- Drives the first gear stage of a robot's base axis, from a servo motor that hangs shaft down.
- Datum: the motor's mounting face. The shaft is 22 mm in diameter from a shoulder 10 mm below that face to its end at 55 mm, with a 6 mm key and an M6 thread in the end.
- The wheel has 80 teeth, module 2, 20°, and lies 106 mm away. Its teeth run from 69 to 84 mm below the datum.
- A fixed face lies at 88 mm; an end cap must still fit above it.
- The cast room round the shaft is 62 mm in diameter.
- Torque: 6.4 N m rated, 17 N m at peak, reversing, at up to 3,600 rpm.
- Play shows at the tool, so the teeth must run true to the shaft.
- Grease-filled room. 600 a year.

The centre distance settles the count: 106 mm at module 2 means 106 teeth in all, so the pinion has 26.

The wheel lies wholly below the shaft's end. The pinion is therefore a long sleeve: 74 mm, from the shaft's shoulder to the lower side of the wheel. The hub is 38 mm in diameter, which leaves 5.2 mm of steel over the keyway. The toothed part is 56 mm across and 17 long, 2 mm more than the wheel.

It is 42CrMo4, bought tempered to about 30 HRC. The blank is turned and broached, the bore ground, and the teeth hobbed on that bore. No quench follows that could distort them. The teeth are thinned by 0.07 mm for running play.

Peak tooth force is 17 / 0.026 = 650 N, and root stress 650 / (15 × 2 × 0.35) = 62 MPa. Flank wear matters more than strength at this hardness and needs a life test.

CAD program (FreeCAD, mm):

```python
"""J1 pinion: z = 0 is its lower, toothed end, 84 mm below the motor's mounting face; +z points up to the motor."""

import FreeCAD as App
import Part
from FreeCAD import Vector
import math

KEYWAY = {3: 1.4, 5: 2.3, 6: 2.8}
ORIGIN = Vector(0, 0, 0)
Z_AXIS = Vector(0, 0, 1)


def polar(r, angle):
    return Vector(r * math.cos(math.radians(angle)), r * math.sin(math.radians(angle)), 0)


def spaced(count, first=0):
    return [first + k * 360 / count for k in range(count)]


class Steps:
    """A turned shape that begins at `start`: (diameter, where it ends) for each step outside and inside."""

    def __init__(self, start, outside, inside, edge=0.5):
        self.start = start
        self.outside = outside
        self.inside = inside
        self.edge = edge  # chamfer on every outer corner

    def line(self, inner=False):
        """The (diameter, z) corners of the outside or of the bore."""
        steps, way, z, points = self.inside if inner else self.outside, -1 if inner else 1, self.start, []
        for k, (d, end) in enumerate(steps):
            before, after = (j not in range(len(steps)) or way * (d - steps[j][0]) > 2 * self.edge for j in (k - 1, k + 1))
            points += [(d - 2 * way * self.edge, z), (d, z + self.edge)] if before else [(d, z)]
            points += [(d, end - self.edge), (d - 2 * way * self.edge, end)] if after else [(d, end)]
            z = end
        return points

    def section(self):
        return self.line() + self.line(inner=True)[::-1]


class SERVO_130:
    """AC servo motor: the flange seats on z = 0, the shaft points to -z, the sockets to +x."""
    shaft = (22, 55, 6)  # diameter, length, thread in its end
    key = (6, 28)  # DIN 6885: width, length


PINION_TEETH = 26
MODULE = 2
BACKLASH = 0.07
PINION = Steps(0, [(MODULE * (PINION_TEETH + 2), 17), (38, 74)], [(SERVO_130.shaft[0], 74)])


def turned(points):
    """Revolves (diameter, z) points about z."""
    corners = [Vector(d / 2, 0, z) for d, z in points]
    section = Part.Face(Part.makePolygon(corners + corners[:1]))
    return section.revolve(ORIGIN, Z_AXIS, 360)


def keyway(shaft, width, z0, z1):
    return Part.makeBox(shaft / 2 + KEYWAY[width], width, z1 - z0, Vector(0, -width / 2, z0))


def tooth_gaps(teeth, width):
    """20 degree involute gaps, with a tooth on +x."""
    pitch, pressure = MODULE * teeth / 2, math.radians(20)
    base, root, tip = pitch * math.cos(pressure), pitch - 1.25 * MODULE, pitch + 1.15 * MODULE

    def flank(r, side):
        roll = math.acos(min(base / r, 1))
        half = math.pi / (2 * teeth) + BACKLASH / (2 * pitch) - math.tan(pressure) + pressure + math.tan(roll) - roll
        return polar(r, side * math.degrees(half))

    # the root lies inside the base circle, so each flank starts with a radial line
    outline = Part.Wire([
        Part.makeLine(flank(root, -1), flank(base, -1)),
        Part.Arc(flank(base, -1), flank(pitch, -1), flank(tip, -1)).toShape(),
        Part.makeLine(flank(tip, -1), flank(tip, 1)),
        Part.Arc(flank(tip, 1), flank(pitch, 1), flank(base, 1)).toShape(),
        Part.makeLine(flank(base, 1), flank(root, 1)),
        Part.makeLine(flank(root, 1), flank(root, -1)),
    ])
    gap = Part.Face(outline).extrude(Vector(0, 0, width))
    return [gap.rotated(ORIGIN, Z_AXIS, a) for a in spaced(teeth, 180 / teeth)]


# turned by half a tooth, so that the seams fall in a tooth gap and in the keyway
pinion = turned(PINION.section()).rotated(ORIGIN, Z_AXIS, 180 / PINION_TEETH)
pinion = pinion.cut(tooth_gaps(PINION_TEETH, PINION.outside[0][1]))
pinion = pinion.cut(keyway(SERVO_130.shaft[0], SERVO_130.key[0], 0, PINION.outside[-1][1]))

result = pinion.removeSplitter()
Part.show(result)
```
